A 2 mm plate full of electrical gear is screwed to a cabinet's sheet wall at its four corners. It must stand off the wall, because screw tips and nuts stick out behind it.

- Fixing: one M5 x 25 cap screw per corner, through the plate and this part into a nut fixed in the wall.
- Gap: 10 to 20 mm, the same at all corners. Parts behind the plate stand out by about 3 mm.
- At least 6 mm of screw should be left for the wall and its nut.
- Load: plate and gear, about 6 kg, on a vehicle that bumps over floor joints. Screw tension is up to about 3 kN.
- Dry cabinet.
- Four per vehicle, so 1,200 a year.

The screw passes through, so a plain sleeve is all that's needed. I set its length at 15 mm. That clears the screw tips by 12 mm and leaves 25 - 2 - 15 = 8 mm of the M5 screw for the wall and nut.

An outside diameter of 12 mm gives the thin sheet a broad ring to bear on, wider than the 8.5 mm screw head. The bore is 5.5 mm, a normal clearance for M5. With the edges broken, each end face keeps 73 mm², so 3 kN of screw tension presses it with about 41 MPa, little for 6061-T6.

Aluminium bar turns fast and needs no coating in a dry cabinet. Turning also faces both ends square in one set-up, which keeps the four lengths alike and the plate flat. Edges are broken by 0.3 mm and the parts are tumbled.

The part in CadQuery (millimetres):

```python
"""Gear spacer."""

import cadquery as cq

SHEET = 2  # thickness of the cabinet's sheet
CLEAR = {3: 3.4, 4: 4.5, 5: 5.5, 6: 6.6, 8: 9, 10: 11, 12: 13.5}  # clearance holes, ISO 273 medium
STEP_X = 130
HOUSING_X = STEP_X + SHEET
GEAR_X = HOUSING_X + 15


def ring(outer, bore, z0, z1, edge=0.3):
    """A ring with broken edges."""
    return (
        cq.Workplane("XY", origin=(0, 0, z0))
        .circle(outer / 2)
        .circle(bore / 2)
        .extrude(z1 - z0)
        .faces("<Z or >Z")
        .edges()
        .chamfer(edge)
    )


def make_gear_spacer():
    return ring(12, CLEAR[5], 0, GEAR_X - HOUSING_X)


result = make_gear_spacer()
```
